- Half of a clamp that ties a drone's water pipe to its two bracing struts and to a flat plate below.
- Datum: the pipe's axis; x across, all three tubes at one height.
- Pipe: 10 mm outside at x = 0. Struts: 16 mm outside, 1 mm wall, at x = ±42.
- Plate: 2 or 3 mm thick, with 4.5 mm holes at x = ±28. M4 × 10 screws come up through it.
- Upper half: 14 mm high from the axis, with 4.5 mm holes at x = ±18 and ±54. M4 × 25 screws come down through it, tightened to 1.3 N m to spare the tubes.
- Clamps work in pairs, 100 mm apart. On the pair nearest the drone the whole lance levers with up to 16 N m, and the jet pushes 49 N along the pipe.
- 600 a year, in spray and detergent.

With pairs 100 mm apart, 16 N m makes 160 N on each clamp. That is little, so the tubes' thin walls and the screws' reach shape the piece more than strength does.

It is one bar of 6061, 120 × 10 mm and 13.5 mm high, milled with three half bores. All three tubes lie in one part, so their spacing comes from the machine and not from the fitter. The face stops 0.5 mm short of the axis, so that with a like upper half the screws pinch the tubes.

Each tube has a clamp screw on both sides. The M4 × 25 screws reach 11 mm below the axis, which leaves 3 mm over the plate. Two more threads at ±28 mm, between pipe and struts, take the plate's screws. All six holes are tapped right through in one jig. Under the struts 6 mm of metal remains.

The model, in FreeCAD:

```python
"""Lance clamp seat, drawn upside down: y points from the pipe's axis down to the plate, and the tubes run along z."""

import FreeCAD as App
import Part
from FreeCAD import Vector

PIPE_D = 10
STRUT_X = 42
STRUT_D = 16
YOKE_L = 120
YOKE_H = 14
YOKE_T = 10
SPLIT = 0.5
YOKE_SCREWS, YOKE_MOUNTS = (-54, -18, 18, 54), (-28, 28)
PLUS_Y = Vector(0, 1, 0)

LANCE_TUBES = [(-STRUT_X, STRUT_D), (0, PIPE_D), (STRUT_X, STRUT_D)]
length = YOKE_L
height = YOKE_H
thick = YOKE_T
tubes = LANCE_TUBES
screws = YOKE_SCREWS + YOKE_MOUNTS
hole = 4

half = Part.makeBox(length, height - SPLIT, thick, Vector(-length / 2, SPLIT, -thick / 2))
corners = [
    e for e in half.Edges
    if abs(e.CenterOfMass.y - height) < 1e-6 and abs(e.CenterOfMass.z) < 1e-6
]
half = half.makeFillet(2, corners)

cutters = [Part.makeCylinder(d / 2, thick + 2, Vector(x, 0, -thick / 2 - 1)) for x, d in tubes]
cutters += [Part.makeCylinder(hole / 2, height + 1, Vector(x, 0, 0), PLUS_Y) for x in screws]
half = half.cut(cutters)

result = half
Part.show(result)
```
